- Job: a white surface for sponsors' marks on top of a small field robot. It is the middle one of three in a row.
- It lies on a flat ASA cover. Datum: the centre of the cover's top.
- The flat is 260 mm wide and 194 long. The neighbouring panels are 246 wide and begin 100 mm ahead of and behind the datum.
- Four upright pins of 8 mm pass through at (±88, ±63) mm, in 9 mm holes in the cover.
- A spring clip through each pin holds the cover down. Its wire passes 1.1 mm above the cover.
- It stays on the cover when that is lifted off.
- Sun, dust and dew; no load but the clips.
- One a year.

The clips settle the thickness. Only 1.1 mm is free between cover and wire, so the panel is 1 mm sheet. It is ASA like the cover, so the two expand alike in the sun and the glue line isn't sheared.

The outline is 246 × 194 mm. The width carries on the line of the neighbouring panels and leaves 7 mm to each edge of the flat. The length is the cover's own, so no edge overhangs to catch when the cover is slid or lifted. The corners have 2 mm radii.

Four 9 mm holes at (±88, ±63) repeat those of the cover, with 0.5 mm round each pin. The panel therefore needs no closer fit than the cover, and small errors in gluing do no harm.

A flat piece with four holes needs only a laser cut, with no form and no second step.

CAD program (OpenSCAD, mm):

```openscad
// Middle panel.

$fn = 96;

SEAM_Y = 97;
PANEL_T = 1;
PANEL_HALF = 123;  // half width
POST_X = 88;
POST_Y = 63;
POST_PIN = 8;
POST_HOLE = POST_PIN + 1;
CORNER_R = 2;
eps = 0.01;


// A rectangle with round corners, centred on the origin.
module rounded_rectangle(size, radius) {
    offset(r = radius)
        square([size[0] - 2 * radius, size[1] - 2 * radius], center = true);
}


module holes(us, vs, diameter, amount) {
    for (u = us, v = vs)
        translate([u, v, -eps])
            cylinder(d = diameter, h = amount + 2 * eps);
}


difference() {
    linear_extrude(PANEL_T)
        rounded_rectangle([2 * PANEL_HALF, 2 * SEAM_Y], CORNER_R);
    holes([-POST_X, POST_X], [-POST_Y, POST_Y], POST_HOLE, PANEL_T);
}
```
